- Runner for one side of an electrics drawer under a bench machine. 300 a year, one for each side.
- It lies under a side rail 19.05 mm wide and 620 mm long, whose underside is 13.9 mm above the bench.
- The rail has M4 threads at 110, 310 and 510 mm from its front end, and M8 threads at 45 and 570 mm, all on its centreline. The M8 take the studs of 22 mm rubber feet, 12 mm high, which clamp this part.
- The drawer's floor slides level with the rail's underside. Its edge starts 1 mm inboard of the rail.
- Nut heads under that floor, 2 mm deep, start 12 mm inboard of the rail.
- Load: half of a 13 kg drawer, 65 N, at worst on 30 mm of length when the drawer is nearly out.

A flat strip does this job: it is clamped under the rail, and its inner edge sticks out to carry the drawer. Steel suits a sliding edge better than soft aluminium, and zinc keeps it from rusting.

The height is settled by the feet. They leave 13.9 - 12 = 1.9 mm between foot and rail, so the sheet is 1.9 mm thick.

The width is 29 mm, flush with the rail outside and 9.95 mm proud inside. That gives the drawer about 9 mm to rest on, and stays 2 mm clear of the nut heads. The rail lies above the strip and cannot hold it up, so the strip hangs from its screws and feet. The worst place is the rear end, where the drawer comes out, beyond the foot at 570 mm. With 65 N at the very edge on the last 30 mm of length, the load's middle is 35 mm behind the stud and 19.5 mm inboard of it, so 40 mm away, or 29 mm from the foot's rim. The strip bends there along a slanting line 33 mm long, and the stress is 65 x 29 / (33 x 1.9² / 6), about 95 MPa. Mild steel sheet yields at 140 MPa or more, so it holds.

Laser cutting makes outline and holes in one go, 4.5 mm for the M4 and 9 mm for the studs. Both faces are alike, so turning the strip over makes the other side's runner.

CAD program (OpenSCAD, mm):

```openscad
// Ledge.

$fn = 96;

PANEL = 1.9;
CLEAR_M4 = 4.5;
CLEAR_M8 = 9;
BASE_D = 620;
RAIL_T = 19.05;
LEDGE_W = 29;
CORNER_R = 2;
TRAY_SCREW_YS = [110, 310, 510];
FOOT_YS = [45, 570];
eps = 0.01;

module pad(width, height, radius) {
    offset(r = radius)
        square([width - 2 * radius, height - 2 * radius], center = true);
}

module drilled(ys, d) {
    for (y = ys)
        translate([0, y, 0])
            cylinder(d = d, h = PANEL + 2 * eps, center = true);
}

difference() {
    translate([(RAIL_T - LEDGE_W) / 2, BASE_D / 2, 0])
        linear_extrude(height = PANEL, center = true)
            pad(LEDGE_W, BASE_D, CORNER_R);
    drilled(TRAY_SCREW_YS, CLEAR_M4);
    drilled(FOOT_YS, CLEAR_M8);
}
```
